Stations are in mm behind the motor's mounting face. The shaft carries the rotor and drives the customer's machine: 14.3 N m peak, 3,000 rpm, 490 N across at -30, 98 N along.

- Output: 22 h6 from -55 to -5, key 8 x 7 x 40 centred at -30, M6 in the end.
- Oil seal for 30, at 3 to 8.
- Bearing 30 x 16 at 10 to 26, which holds the shaft both ways and is pressed on from the output end, over the seal's land.
- Brake hub, bore 35, at 42 to 66, key 6 x 6 x 18, 16.8 N m.
- Rotor sheets, bore 35.12, at 84 to 134, with tabs 5.9 wide reaching in to radius 15.3; a 5 mm press-fit ring, bore 35, at each end.
- Bearing 20 x 14 at 146 to 160, inner ring 28.6 outside.
- Encoder, bore 8, clamped at 172.

Make 12,000 a year.

Bending at the output shoulder is 490 × 25 mm, which gives 12 MPa on 22 mm. C45 is ample, and its seal land can be induction hardened. The shaft is turned from bar, then its key seats are milled and all seats ground.

The steps rise from both ends to a 39 collar between 66 and 79. Hub and front bearing go on from the output end, the rotor's rings and sheets from the other, and the collar stops the hub and the first ring. The front bearing has a shoulder of its own at 26.

The seal land is 29.95, just under the bearing's bore, so the bearing passes without scoring it. The first step has a longer ramp for the seal's lip. Grooves for circlips hold front bearing and hub. Bearing seats are 0.01 over size, the rotor seat 35.04 for the pressed rings, and the hub seat 34.96 so that the hub slides on.

A neck of 26 stops the rear bearing by its inner ring alone. The stub ends at 182. Centre holes at both ends serve grinding and assembly. The sink at the M6 is 60 degrees for this, like the stub's: in one of 90 degrees a 60 degree centre would bear only on the thread's mouth. It is 8.5 wide, which puts the thread's start 2.2 mm deep and leaves 13.8 mm of thread.

CAD program (CadQuery, mm):

```python
"""Shaft."""

import math
import cadquery as cq

LEAD_IN = 0.5
PILOT_PLAY = 0.04
PITCH = {3: 0.5, 4: 0.7, 5: 0.8, 6: 1}
DRILL_POINT = 140
FRONT_BEARING, FRONT_BEARING_AT = (30, 62, 16, 40), 10
REAR_BEARING, REAR_BEARING_AT = (20, 47, 14, 28.6), 146
CORE_AT, SHEETS, SHEET_T = 84, 100, 0.5
CORE_LENGTH = SHEETS * SHEET_T
CORE_SEAT_D, TAB_WIDTH, TAB_DEPTH = 35, 6, 2.5
BALANCE_T = 5
BALANCE_GRIP = 0.04
NOSE_AT = FRONT_BEARING_AT + FRONT_BEARING[2]
HUB_AT = 42
HUB_LENGTH = 24
SHAFT_AT, SHAFT_D, SHOULDER_AT, SHOULDER_R = -55, 22, -5, 0.6
END_THREAD, END_DRILL, END_SINK = 16, 20, 8.5
KEY, KEY_AT, KEY_SEAT = (8, 7, 40), -30, 4
KEY_GRIP, KEY_SEAT_R, BEARING_GRIP = 0.03, 0.2, 0.01  # key seats P9, bearing seats k5
SEAL_LAND_D = 29.95  # the front bearing passes over it without scoring it
HUB_KEY, HUB_KEY_AT, HUB_KEY_SEAT = (6, 6, 18), HUB_AT + HUB_LENGTH / 2, 3.5
COLLAR_D, NECK_D, STUB_D, STUB_PLAY, STUB_SINK, STUB_END_AT = 39, 26, 8, 0.02, 3.5, 182
CORE_SEAT_END_AT = CORE_AT + CORE_LENGTH + BALANCE_T + 1
CLIP_GROOVE = 1.6
CLIPS = [(FRONT_BEARING[0], 28.6, FRONT_BEARING_AT), (CORE_SEAT_D, 33, HUB_AT)]  # shaft, groove, the face that it holds
SHAFT_STEPS = [  # diameter, and the station at which it ends
    (SHAFT_D, SHOULDER_AT),
    (SEAL_LAND_D, FRONT_BEARING_AT - CLIP_GROOVE),
    (FRONT_BEARING[0] + BEARING_GRIP, NOSE_AT),
    (CORE_SEAT_D - PILOT_PLAY, HUB_AT + HUB_LENGTH),
    (COLLAR_D, CORE_AT - BALANCE_T),
    (CORE_SEAT_D + BALANCE_GRIP, CORE_SEAT_END_AT),
    (NECK_D, REAR_BEARING_AT),
    (REAR_BEARING[0] + BEARING_GRIP, REAR_BEARING_AT + REAR_BEARING[2] + 1),
    (STUB_D - STUB_PLAY, STUB_END_AT),
]


def on_top(height, z):
    """A plane that looks up, at that height over the axis."""
    return cq.Plane(origin=(0, height, z), xDir=(0, 0, 1), normal=(0, 1, 0))


def half_section(points):
    """The (radius, z) outline of a round piece, to be revolved about Z."""
    return cq.Workplane("XZ").polyline(points).close()


def point_length(d):
    return d / 2 / math.tan(math.radians(DRILL_POINT / 2))


def tapped_hole(size, thread, drill):
    """A blind tapped hole that goes down from z = 0."""
    core = size - PITCH[size]
    return half_section([(0, 0), (size / 2, 0), (size / 2, -thread), (core / 2, -thread), (core / 2, -drill), (0, -drill - point_length(core))]).revolve(360, (0, 0, 0), (0, 1, 0))


def key_seat(plane, key, grip=0):
    return (
        cq.Workplane(plane)
        .slot2D(key[2] - grip, key[0] - grip)
        .extrude(key[1])
        .edges("<Y")
        .fillet(KEY_SEAT_R)
    )


def shaft_outline():
    """(radius, station) from the output end to the encoder's stub, with a chamfer on every outer corner."""
    points = [(SHAFT_D / 2 - 1, SHAFT_AT), (SHAFT_D / 2, SHAFT_AT + 1)]
    for (d, end), (following, _) in zip(SHAFT_STEPS, SHAFT_STEPS[1:]):
        r, after = d / 2, following / 2
        ramp = 3 * LEAD_IN if end == SHOULDER_AT else LEAD_IN  # the oil seal's lip rides up the first
        shoulder = [(after - LEAD_IN, end)] if after - r > LEAD_IN else []
        points += [(r, end), *shoulder, (after, end + ramp)] if after > r else [(r, end - LEAD_IN), (r - LEAD_IN, end), (after, end)]
    stub = points[-1][0]
    return points + [(stub, STUB_END_AT - LEAD_IN), (stub - LEAD_IN, STUB_END_AT)]


shaft = (
    half_section([(0, SHAFT_AT), *shaft_outline(), (0, STUB_END_AT)])
    .revolve(360, (0, 0, 0), (0, 1, 0))
    .edges("%CIRCLE")
    .filter(lambda e: abs(e.Center().z - SHOULDER_AT) < 1e-3 and abs(e.radius() - SHAFT_D / 2) < 1e-3)
    .fillet(SHOULDER_R)
)

for d, groove, face in CLIPS:
    shaft = shaft.cut(
        half_section([(groove / 2, face), (d, face), (d, face - CLIP_GROOVE), (groove / 2, face - CLIP_GROOVE)])
        .revolve(360, (0, 0, 0), (0, 1, 0))
    )

for key, floor, at in ((KEY, SHAFT_D / 2 - KEY_SEAT, KEY_AT), (HUB_KEY, CORE_SEAT_D / 2 - HUB_KEY_SEAT, HUB_KEY_AT)):
    shaft = shaft.cut(key_seat(on_top(floor, at), key, KEY_GRIP))

# keyway for the rotor sheets' tabs
shaft = shaft.cut(
    key_seat(
        on_top(CORE_SEAT_D / 2 - TAB_DEPTH, (CORE_AT + CORE_SEAT_END_AT) / 2),
        (TAB_WIDTH, TAB_DEPTH + 1, CORE_SEAT_END_AT - CORE_AT + TAB_WIDTH),
    )
)

shaft = shaft.cut(tapped_hole(6, END_THREAD, END_DRILL).rotate((0, 0, 0), (1, 0, 0), 180).translate((0, 0, SHAFT_AT)))

# 60 degrees, for a centre
shaft = shaft.cut(
    half_section([(0, SHAFT_AT), (END_SINK / 2, SHAFT_AT), (0, SHAFT_AT + END_SINK * math.sin(math.radians(60)))])
    .revolve(360, (0, 0, 0), (0, 1, 0))
)

# centre hole
shaft = shaft.cut(
    half_section([(0, STUB_END_AT), (STUB_SINK / 2, STUB_END_AT), (0, STUB_END_AT - STUB_SINK * math.sin(math.radians(60)))])
    .revolve(360, (0, 0, 0), (0, 1, 0))
)

result = shaft
```
